On top of a self-driving pallet truck stands a mast with the navigation sensor. Two inclined legs rise from the frame, and a column carries the sensor. The piece between legs and column is yours.

Origin: the point midway between the legs' upper ends; x forward, z up. The legs are steel hollow section, 80 x 30 x 3, and end upright at y ±50, ready for welding; each sloping end is about 83 mm long in x and 43 mm high. Steel caps, 3 mm thick, are welded on to close the ends of a hollow piece. The column's axis is at x 131. It stands on a collar 92 mm across, with its underside at z 25 and four M8 threads, open downwards, on a 62 mm circle. Eleven cables, 2 to 5 mm thick, come sleeved out of both legs and go up the column through a rubber grommet. The battery lid rises to z -86.

Column and sensors weigh about 10 kg, centred 600 mm above. Allow 3 g for floor joints and stops, in any direction. Sway blurs the map, so keep it stiff. We build 150 a year.

The column stands 131 mm ahead of the legs, so sideways jolts twist this piece and fore-and-aft jolts bend it. A closed tube is stiff in both. I use S355 hollow section, 100 x 50 x 4 mm, which welds to the legs and only needs sawing and drilling.

At 3 g the moment is 10 x 9.81 x 3 x 600 = 177 N m. Bending of the tube is then about 9 MPa, and some 13 where the screw holes weaken it. The screws' pull bends the 4 mm top wall harder: 1.16 kN at each of two screws, 24 mm in from the sides, puts 1,160 x 24 x 68 / 92 = 20,600 N mm on a strip some 60 mm wide, or roughly 130 MPa. S355 carries that with plenty in hand.

For sway, the tube tilts the column by 177,000 x 131 / (210,000 x 474,000) = 0.23 mrad fore and aft, and twists by about 0.26 sideways. The top wall lifts some 0.05 mm at screws 68 mm from the collar's far edge, which adds 0.7. Together that is about 0.6 mm at 600 mm height under the full 3 g, and ordinary driving sways it far less.

The 100 mm width meets the legs and gives the 92 mm collar nearly its full seat; only the rounded edges are lost. The length is 216 mm, from 41 mm behind the legs' middle to 44 mm in front of the column's; the 3 mm cap there carries the collar's last 2 mm. The underside is 61 mm above the raised lid.

Holes of 25 mm in both sides and in the top pass the cables. Four 9 mm holes take the collar's screws from inside. Below each, an 18 mm hole lets the screw and the driver in.

The model, in CadQuery:

```python
"""Mast beam. The brief's origin, midway between the legs' ends, lies at x -232 here; y and z are the same."""

import math
import cadquery as cq

sin = lambda degrees: math.sin(math.radians(degrees))
cos = lambda degrees: math.cos(math.radians(degrees))
polar = lambda r, angle, centre=(0, 0): (centre[0] + r * cos(angle), centre[1] + r * sin(angle))
circle_of = lambda r, count, start=0, centre=(0, 0): [polar(r, start + 360 * k / count, centre) for k in range(count)]
CLEAR = {3: 3.4, 4: 4.5, 5: 5.5, 6: 6.6, 8: 9, 10: 11, 12: 13.5}
PANEL_T = 3
BEAM = (100, 50, 4)
BEAM_SPAN = (-276, -54)
BEAM_Z = 1120
LEG_TOP = (-232, BEAM[0] / 2, BEAM_Z)
COLUMN_X = -101
COLLAR_SCREWS = circle_of(31, 4, 45)
DRIVER_HOLE = 18
BEAM_WAY = 25


def rounded_bar(w, h, r):
    return (
        cq.Workplane("YZ", origin=(BEAM_SPAN[0] + PANEL_T, 0, 0))
        .rect(w, h)
        .extrude(BEAM_SPAN[1] - BEAM_SPAN[0] - 2 * PANEL_T)
        .edges("|X")
        .fillet(r)
    )


def box_section(size):
    w, h, wall = size
    return rounded_bar(w, h, 1.5 * wall).cut(rounded_bar(w - 2 * wall, h - 2 * wall, 0.5 * wall))


leg_way = cq.Workplane("XZ", origin=(LEG_TOP[0], BEAM[0] / 2, 0)).circle(BEAM_WAY / 2).extrude(BEAM[0])
column = cq.Workplane("XY", origin=(COLUMN_X, 0, 0))
column_way = column.circle(BEAM_WAY / 2).extrude(BEAM[1])
screw_holes = (
    cq.Workplane("XY", origin=(COLUMN_X, 0, 0))
    .pushPoints(COLLAR_SCREWS)
    .circle(CLEAR[8] / 2)
    .extrude(BEAM[1])
)
# for the driver
driver_holes = (
    cq.Workplane("XY", origin=(COLUMN_X, 0, 0))
    .pushPoints(COLLAR_SCREWS)
    .circle(DRIVER_HOLE / 2)
    .extrude(-BEAM[1])
)

result = box_section(BEAM).cut(leg_way).cut(column_way).cut(screw_holes).cut(driver_holes)
```
